Rain must not get into the battery and electronics tub of an outdoor cart. Please design the seal between the tub's rim and its two flat covers, which meet edge to edge with a 1 mm gap.

Measure y from the tub's rear face and x from its centreline.
- Tub 414 mm wide, 598 mm long. Rim 26 mm wide all round; on the long sides its outer 6 mm is a bend.
- A cross member gives a flat land from y = 239 to 276. The covers' gap is at y = 258.
- M4 cover screws: x = ±191 at y = 76, 236, 306, 516; x = ±115 and ±172 at y = 16 and 582; x = -120, 0, 120 at y = 248 and 267.
- A spacer ring, 7 mm across and 1.5 mm high, sits round each screw and sets the gap.

Showers only, no jets. The covers come off for service. 12 a year.

Water comes in at the edge and through the gap between the covers. One frame with a cross bar deals with both: the 37 mm bar runs unbroken under the gap and lets water drain out at its two ends. Separate strips would leave joints at the corners.

I cut it in one piece from 2 mm closed-cell, self-adhesive foam. The rings hold the covers 1.5 mm off the rim, so the foam is squeezed by a quarter however hard the screws are pulled.

The outline stops 6 mm short of the tub's sides, because the rim curves away there and would not press. That leaves 20 mm of foam along the sides and 25 mm at the ends. Twenty-two holes of 7 mm fit round the spacer rings, with 6.5 mm of foam on either side of those in the long edges. Stuck to the rim, the gasket stays put when a cover is lifted.

CAD program (OpenSCAD, mm):

```openscad
// Lid gasket. One closed-cell frame under the front cover (lid) and the rear cover (deck); its cross bar floors the seam between them, which drains at both ends.
//
// y = 0 lies 76 mm forward of the tub's rear face, and x = 0 on its centreline; the foam's underside, stuck to the rim, lies on z = 0.

$fn = 96;
eps = 0.01;

// all folded 5052 pieces
SHEET = 3;
BEND_R = 3;
BEND_OUT = SHEET + BEND_R;
SIDES = [1, -1];  // right, left
TUB_W = 414;
TUB_REAR = -76;
TUB_FRONT = 522;
TUB_FLANGE = 26;
WALL_X = TUB_W / 2;
RIM_SCREW = 16;  // deck screws from the outside of the walls
GASKET_T = 2;
LID_SPACER_D = 7;
SEAM_Y = 182;
CROSS_Y = 206;
CROSS_TOP = 43;
EDGE_X = WALL_X - RIM_SCREW;
FLANGE_X = WALL_X - TUB_FLANGE;
LEDGE_SCREW_X = [-172, -115, 115, 172];
DECK_WALL_SCREWS = concat(
    [for (x = LEDGE_SCREW_X) [x, TUB_REAR + RIM_SCREW]],
    [for (s = SIDES) for (y = [0, 160]) [s * EDGE_X, y]]
);
DECK_CROSS_SCREWS = [for (x = [-120, 0, 120]) [x, SEAM_Y - 10]];
LID_WALL_SCREWS = concat(
    [for (x = LEDGE_SCREW_X) [x, TUB_FRONT - RIM_SCREW]],
    [for (s = SIDES) for (y = [230, 440]) [s * EDGE_X, y]]
);
LID_CROSS_SCREWS = [for (x = [-120, 0, 120]) [x, SEAM_Y + 9]];
DECK_SCREWS = concat(DECK_WALL_SCREWS, DECK_CROSS_SCREWS);
LID_SCREWS = concat(LID_WALL_SCREWS, LID_CROSS_SCREWS);

// Holes that go in against the z axis of each place.
module holes(places, d, deep) {
    for (p = places)
        translate([p[0], p[1], p[2] - deep - eps])
            cylinder(d = d, h = deep + 2 * eps);
}

module rounded(x, y, r) {
    offset(r = r)
        offset(delta = -r)
            translate([x[0], y[0]])
                square([x[1] - x[0], y[1] - y[0]]);
}

outer = WALL_X - BEND_OUT;

module gasket() {
    difference() {
        linear_extrude(height = GASKET_T)
            rounded([-outer, outer], [TUB_REAR + 1, TUB_FRONT - 1], 3);
        for (bay = [[TUB_REAR + TUB_FLANGE, CROSS_Y - CROSS_TOP], [CROSS_Y - BEND_OUT, TUB_FRONT - TUB_FLANGE]])
            translate([0, 0, -eps])
                linear_extrude(height = GASKET_T + 2 * eps)
                    rounded([-FLANGE_X, FLANGE_X], bay, 3);
        holes([for (p = concat(DECK_SCREWS, LID_SCREWS)) [p[0], p[1], GASKET_T]], LID_SPACER_D, GASKET_T);
    }
}

gasket();
```
